- Feeds a hydraulic hammer: takes oil from a hose at the elbow of a breaker arm to an outlet near the wrist.
- Datum: elbow pin at (0, 0), x towards the wrist, y towards the back. The arm's side face is flat.
- Four clamps hold the line's axis 35 mm off that face, at (760, 28), (1790, −18), (2930, −69) and (3290, −85). Each is 20 mm long.
- The hose comes over the elbow and joins at (450, 95), falling at 30°.
- At the wrist end an elbow fitting grips the line over 20 mm and reaches 65 mm beyond it. A rocker turns about (3510, −5), with a head of 100 mm radius, in the same plane.
- 180 L/min at 23 MPa, pulsing with the hammer.
- Stones may strike it. Six a year.

All four clamps lie on one straight line, so the tube needs only one bend. It starts at the hose, turns 27° at a 90 mm radius, and runs straight to x = 3335. The bend lets the hose leave in its own direction instead of kinking at the fitting.

The end at x = 3335 leaves 15 mm between the last clamp and the fitting's nut. The elbow fitting then reaches x = 3400, still clear of the rocker's head at that height.

Hydraulic tube, 30 × 3 mm, carries 23 MPa with 23 × 24 / (2 × 3) = 92 MPa in the wall, which leaves room for the hammer's pulses. In the 24 mm bore, 180 L/min runs at 6.6 m/s. Steel tube also stands up to stones where a hose along the side would be cut.

The model, in CadQuery:

```python
"""Stick hammer tube."""

import math
import cadquery as cq

ORIGIN = (0, 0)
TUBE_D = 30
TUBE_WALL = 3
TUBE_BEND = 90
STICK_TUBE_LINE = ((600, 35), (3300, -85))


def polar(r, angle, about=ORIGIN):
    return (about[0] + r * math.cos(math.radians(angle)), about[1] + r * math.sin(math.radians(angle)))


def heading(a, b):
    return math.degrees(math.atan2(b[1] - a[1], b[0] - a[0]))


def beside(a, b, x):
    """The point of the line a-b that has this x."""
    return (x, a[1] + (b[1] - a[1]) * (x - a[0]) / (b[0] - a[0]))


def stick_tube_at(x):
    return beside(*STICK_TUBE_LINE, x)


start, corner, end = (450, 95), stick_tube_at(550), stick_tube_at(3335)
d = TUBE_D
wall = TUBE_WALL

way, after = heading(start, corner), heading(corner, end)
trim = TUBE_BEND * math.tan(math.radians(abs(after - way) / 2))
path = (
    cq.Workplane("XY")
    .moveTo(*start)
    .lineTo(*polar(-trim, way, corner))
    .tangentArcPoint(polar(trim, after, corner), relative=False)
    .lineTo(*end)
    .wire()
)

result = (
    cq.Workplane(cq.Plane(origin=(*start, 0), xDir=(0, 0, 1), normal=(*polar(1, way), 0)))
    .circle(d / 2)
    .circle(d / 2 - wall)
    .sweep(path)
)
```
